- Carries a servo motor's two cable receptacles and covers the opening where their leads come up. x runs back from the receptacle face, y across, z up from the motor's pad.
- Pad: flat, x −1 to 34, 72 mm wide or more. M3 threads at (28, ±31) and (3, 0). Its opening lies within x 4.1 to 28.7 and y ±33.2.
- A flat gasket, 0.8 mm free and 0.65 squeezed, seals the pad.
- Receptacles at y ±17.9, z 18.5, facing forward: flange 31 mm square and 2.1 thick on a 0.65 mm gasket, M3 × 8 screws 24.6 mm apart in a square, barrel 22 mm.
- Leads rise inside and turn forward: power leads within x 25, at 7 mm bend radius, up to z 24; signal leads within x 21, at 4 mm radius, up to z 27.
- Receptacle shells must be earthed to the motor.
- Plugged by hand; dust-protected to IP5X.
- Room above the pad: 49 mm.
- 5,000 a year.

It has to be a thin box that conducts and holds threads. I die-cast it in A380 with 2.5 mm side walls; a slide forms the two receptacle ports. The front wall is over 5 mm thick, because the M3 × 8 screws reach 5.25 mm past flange and gasket.

Underside and front are milled. The underside has a recess 0.65 mm deep from x 1.2 to 31.4. The strips left in front and behind stay bare and seat on the pad, which sets the gasket's squeeze and earths the block.

Two screws hold the foot's rear corners. The front edge needs one too, but there the box takes up the foot's width, so a long screw goes down between the ports. Its head sits in a notch with the floor at 24.5 mm, and a rib surrounds its hole.

The block is 34.5 mm high. Behind x 12 the roof slopes down and the corners draw in, since the leads bend forward there.

The part in CadQuery (millimetres):

```python
"""Connector block."""

import cadquery as cq

STOCK = 0.5  # left on cast faces that are machined
DRAFT = 1.5
GASKET_GAP = 0.65
CLEAR = {2.5: 2.9, 3: 3.4, 4: 4.5}
BLOCK_HALF, BLOCK_H, BLOCK_L, BLOCK_EDGE_R = 35.5, 34.5, 30, 2.5
BLOCK_STRAIGHT, BLOCK_HALF_END, BLOCK_ROOF_L, BLOCK_H_END = 11, 24.5, 12, 22.5
BLOCK_WALL, BLOCK_FRONT_WALL = 2.5, 5.5
FOOT_L, FOOT_HALF, FOOT_T, FOOT_CORNER = 33, 36, 3, 3
RECESS_FROM, RECESS_TO = 1.2, 31.4  # the gasket lies between two bare lands, which seat and earth the block
BLOCK_SCREW, MIDDLE_SCREW = (28, 31), 3
MIDDLE_NOTCH_R, MIDDLE_NOTCH_FLOOR, MIDDLE_RIB_R = 3, 24.5, 5
SOCKET_X, SOCKET_UP = 17.9, 18.5
SOCKET_SCREWS = 24.6
BARREL_HOLE = 22.6

BLOCK_SCREWS = [(BLOCK_SCREW[0], side * BLOCK_SCREW[1]) for side in (1, -1)] + [(MIDDLE_SCREW, 0)]
SOCKET_CORNERS = [(u * SOCKET_SCREWS / 2, v * SOCKET_SCREWS / 2) for u in (1, -1) for v in (1, -1)]
SOCKET_HOLES = [(side * SOCKET_X + u, SOCKET_UP + v) for side in (1, -1) for u, v in SOCKET_CORNERS]


def block_body(front, wall, edge_r):
    """The block's hull, or a wall further in its room: a round-edged box whose rear corners and roof are bevelled."""
    inset = wall + edge_r
    half, length, high = BLOCK_HALF - inset, BLOCK_L - inset, BLOCK_H - inset
    plan = [(front + edge_r, half), (BLOCK_STRAIGHT - 0.3 * inset, half), (length, BLOCK_HALF_END - 0.55 * inset)]
    roof = [(BLOCK_ROOF_L - 0.3 * inset, high), (length, BLOCK_H_END - 0.55 * inset)]
    bevel = (
        cq.Workplane("XZ")
        .polyline([*roof, (length + 1, roof[1][1]), (length + 1, high)])
        .close()
        .extrude(BLOCK_HALF, both=True)
    )
    core = (
        cq.Workplane("XY", origin=(0, 0, -1))
        .polyline([*plan, *((x, -y) for x, y in reversed(plan))])
        .close()
        .extrude(high + 1, taper=1.2 if wall else 0.8)
        .cut(bevel)
    )
    return core.solids().shell(edge_r).union(core)


def block_room():
    # rib round the middle screw
    rib = cq.Solid.makeCone(MIDDLE_RIB_R - 0.8, MIDDLE_RIB_R, BLOCK_H, cq.Vector(MIDDLE_SCREW, 0, -STOCK))
    return block_body(BLOCK_FRONT_WALL - 0.3, BLOCK_WALL, 1).cut(cq.Workplane(obj=rib))


def block_ports():
    """The two holes for the receptacles, which a slide forms."""
    return (
        cq.Workplane(cq.Plane(origin=(BLOCK_FRONT_WALL + 1, 0, 0), xDir=(0, -1, 0), normal=(-1, 0, 0)))
        .pushPoints([(SOCKET_X, SOCKET_UP), (-SOCKET_X, SOCKET_UP)])
        .circle(BARREL_HOLE / 2)
        .extrude(BLOCK_L, taper=-2)
    )


def block_casting():
    front = -STOCK - 0.4
    foot_front = front - 0.1
    foot = (
        cq.Workplane("XY", origin=((foot_front + FOOT_L) / 2, 0, -STOCK))
        .placeSketch(cq.Sketch().rect(FOOT_L - foot_front, 2 * FOOT_HALF).vertices().fillet(FOOT_CORNER))
        .extrude(FOOT_T + STOCK, taper=DRAFT)
    )
    notch = (  # notch for the middle screw's head
        cq.Workplane("XY", origin=(MIDDLE_SCREW - 3, 0, MIDDLE_NOTCH_FLOOR))
        .slot2D(6 + 2 * MIDDLE_NOTCH_R, 2 * MIDDLE_NOTCH_R)
        .extrude(BLOCK_H - MIDDLE_NOTCH_FLOOR + 1, taper=-DRAFT)
    )
    return block_body(front, 0, BLOCK_EDGE_R).union(foot).cut(block_room()).cut(block_ports()).cut(notch)


# both gasket faces are milled
milled = cq.Workplane("XY").box(FOOT_L + 1, 3 * FOOT_HALF, BLOCK_H + 1, centered=(False, True, False))
recess = cq.Workplane("XY", origin=(RECESS_FROM, 0, 0)).box(
    RECESS_TO - RECESS_FROM, 3 * FOOT_HALF, GASKET_GAP, centered=(False, True, False)
)
screw_holes = cq.Workplane("XY").pushPoints(BLOCK_SCREWS).circle(CLEAR[3] / 2).extrude(BLOCK_H)
socket_holes = (
    cq.Workplane("YZ")
    .pushPoints(SOCKET_HOLES)
    .circle(3 / 2)  # M3
    .extrude(BLOCK_FRONT_WALL + 2.5)
)

block = block_casting().intersect(milled).cut(recess).cut(screw_holes).cut(socket_holes)

result = block
```
